A telescope's 160 mm secondary mirror, 0.84 kg of glass with a flat back and a 20 mm hole, is held to the underside of a flat metal plate by a 19.9 mm acetal bush through that hole, with an M6 screw through the bush's 6.6 mm bore. The bush's flange, 34 mm across, presses on the front of the glass. The bush bottoms on the plate, and then leaves 1.8 mm between plate and glass. This part fills that gap: it must hold the glass firmly without bending it, take up small errors of flatness, and stay springy from -15 to 30 °C. Five a year.

Hard metal against glass would touch at a few high spots and bend the mirror, so the gap gets a soft ring. Cork gives under pressure without bulging sideways, so it does not creep into the hole.

The sheet is 2 mm thick and the gap 1.8 mm, so the bush squeezes it by 0.2 mm, a tenth. That squeeze alone holds the glass, but the screw can add to it, for acetal gives: at 4 N m the screw pulls with some 3300 N, shortens the bush by 0.1 mm and makes the squeeze 0.3 mm. At 8 N m it would be 0.4 mm, twice what is meant, so the screw gets 4 N m and no more.

The ring is 36 mm outside, just over the flange in front, so the clamping force goes straight through the glass and does not bend it. A wider ring would press where nothing presses back. Inside it is 20.4 mm, to pass the bush freely. The mirror hangs under the plate, so its 8 N rests on the flange and not on the cork. Squeezed by a tenth, sheet cork presses with 0.1 MPa or more: over the ring's 691 mm² that is at least some 70 N, which keeps the glass against the flange. Laser cutting makes it from sheet without a die.

CAD program (build123d, mm):

```python
"""Secondary cork."""

from build123d import *

DOWN, UP = (0, 0, -1), (0, 0, 1)
ON_BASE = (Align.CENTER, Align.CENTER, Align.MIN)


def drill(holes):
    """Cuts the holes into the part being built; blind ones end in the drill's point."""
    for hole in holes:
        mouth = Plane(hole.at, z_dir=hole.along)
        with Locations(mouth):
            Cylinder(hole.d / 2, hole.depth, align=ON_BASE, mode=Mode.SUBTRACT)
            if hole.tap:
                Cylinder(hole.tap / 2, hole.thread, align=ON_BASE, mode=Mode.SUBTRACT)
        if not hole.through:
            with Locations(mouth.offset(hole.depth)):
                Cone(hole.d / 2, 0, 0.3 * hole.d, align=ON_BASE, mode=Mode.SUBTRACT)


CORK_T = 2
SECONDARY_HOLE = 20
SECONDARY_LAND = 36


def annulus(bore, outside, holes=(), d=0):
    with BuildSketch() as outline:
        Circle(outside / 2)
        Circle(bore / 2, mode=Mode.SUBTRACT)
        if holes:
            with Locations(*holes):
                Circle(d / 2, mode=Mode.SUBTRACT)
    return outline.sketch


outline = annulus(SECONDARY_HOLE + 0.4, SECONDARY_LAND)
thickness = CORK_T
holes = ()
edge_break = 0
sides = (UP, DOWN)

with BuildPart() as piece:
    extrude(outline, amount=thickness, dir=UP)
    if edge_break:
        chamfer([edge for side in sides for edge in piece.faces().sort_by(Axis((0, 0, 0), side))[-1].outer_wire().edges()], edge_break)
    drill(holes)

result = piece.part
```
